- Carries the lower screws of a push handle at the end of a hospital cart, between two steel uprights.
- Datum: the handle's middle, at the height of its lower screws.
- Uprights: flat webs, each from 170 to 240 mm either side of the middle, outer faces in one plane.
- Handle: four plastic bosses, 11 mm across, end on a plane 13.9 mm outside the uprights' faces, at ±100 and ±160 mm. Screws of 5.5 mm with 10.4 mm heads are driven from inside the cart.
- Nuts on the uprights, 8 mm across, lie 192 mm from the middle, 40 mm above and 47 mm below the screw line.
- A 200 N push at the grip puts 212 N on this row, inward or outward.
- Indoors, wiped with disinfectant.
- 2,000 a year.

Four screws load a span of 340 mm with 212 N, at right angles to the uprights' faces. The largest moment is about 4.2 Nm. A flat 40 x 2 mm steel strip would bend some 10 mm under that, and the handle would rock.

A channel solves this and bridges the offset as well. Its web is 40 mm wide and lies against the bosses; its two legs are 13.9 mm deep and end on the uprights. With about 2,000 mm⁴ it bends less than 0.2 mm, at about 22 MPa.

It is laser cut from 2 mm S235, bent twice, welded by the legs and powder coated with the frame. The length of 390 mm gives 25 mm of overlap on each upright. The 40 mm height stays clear of the nuts above and below. Four 6.5 mm holes give the 5.5 mm screws some play.

CAD program (CadQuery, mm):

```python
"""Handle rail. Channel between the right uprights for the handle's lower screws

Drawn lying on its web: the origin is the middle of the face against the bosses, x points up on the cart and z inward to the uprights.
"""

import cadquery as cq

WALL = 3
BIG_CLEAR_D = 6.5
TUB_W = 546
PAD_X = TUB_W / 2 + 8
SLIDE_SPACE = 13.1
STEEL = 2
FRAME_X = PAD_X + SLIDE_SPACE
HANDLE_RAIL_L, HANDLE_RAIL_H = 390, 40
SIDE_X = 307
HANDLE_BOSS_YS = (-160, -100, 100, 160)

leg = SIDE_X + WALL - FRAME_X - STEEL

channel = (
    cq.Workplane("XY", origin=(0, 0, STEEL))
    .box(HANDLE_RAIL_H - 2 * STEEL, HANDLE_RAIL_L, leg - STEEL, centered=(True, True, False))
    .edges("|Y and <Z")
    .fillet(STEEL)
)

rail = (
    cq.Workplane("XY")
    .box(HANDLE_RAIL_H, HANDLE_RAIL_L, leg, centered=(True, True, False))
    .edges("|Y and <Z")
    .fillet(2 * STEEL)
    .cut(channel)
    .faces("<Z")
    .workplane(origin=(0, 0, 0))
    .pushPoints([(0, y) for y in HANDLE_BOSS_YS])
    .hole(BIG_CLEAR_D)
)

result = rail
```
